This piece centres a track's recoil spring on the sliding plate that carries the idler, and holds the head of the bolt that keeps the spring compressed.

- Datum: the plate's spring side. The plate is 10 mm thick with a 50.8 mm hole.
- Spring: 51 mm inside, pressing on the plate round the hole.
- Tie bolt: M16 x 200 on the axis, head 24 across flats and 10 high, turned with a socket from the idler's side. The thread that takes it starts 221 mm from the plate, inside the spring's far end, and is 32 deep. It needs at least 20 mm of thread.
- Load: 13.3 kN steady from the bolt's head, toward the spring.
- Motion: when the idler gives way, the head moves up to 22 mm toward the idler relative to this piece.
- The idler's rim passes 25 mm from the datum on the far side.
- Mud and grease; 80 a year.

The bolt pulls with 13.3 kN, so I let shape carry it and not a seam. A 60 mm collar, 6 thick, sits on the idler's side of the plate and is drawn against it. The weld only keeps the piece in place. The collar ends 16 mm from the datum, clear of the idler's rim.

The body is 50.4 mm across: it slips through the plate and guides the spring with 0.6 mm of play over 56 mm.

The bolt's head lies on a floor 44 mm inside the spring, which puts 23 mm of its thread into the far seat. The floor is 12 thick; shear at the 35 mm bore is 13,300 / (π × 35 × 12) = 10 MPa. That bore takes the socket and lets the head rise its 22 mm without leaving the body.

Everything is round and on one axis, so it is turned from S355 bar, a steel that welds well to the plate.

CAD program (CadQuery, mm):

```python
"""Spring spigot."""

import cadquery as cq

CLEAR = {6: 6.6, 8: 9, 10: 11, 12: 13.5, 14: 15.5, 16: 17.5}  # clearance holes, ISO 273 medium
LEAD_IN = 1
FORK_BACK_T = 10
RECOIL_D = 85
RECOIL_WIRE = 17
SPIGOT_L = 56
SPIGOT_FLOOR = 12

SPRING_PILOT = RECOIL_D - 2 * RECOIL_WIRE - 0.6

floor, end = SPIGOT_FLOOR - SPIGOT_L, FORK_BACK_T + 6

result = (
    cq.Workplane("XY", origin=(0, 0, -SPIGOT_L))
    .circle(SPRING_PILOT / 2)
    .extrude(SPIGOT_L + FORK_BACK_T)
    .faces(">Z")
    .workplane()
    .circle(60 / 2)
    .extrude(end - FORK_BACK_T)
    .faces(">Z")
    .workplane()
    .cboreHole(CLEAR[16], 35, end - floor)
    .faces("<Z or >Z")
    .edges()
    .chamfer(LEAD_IN)
)
```
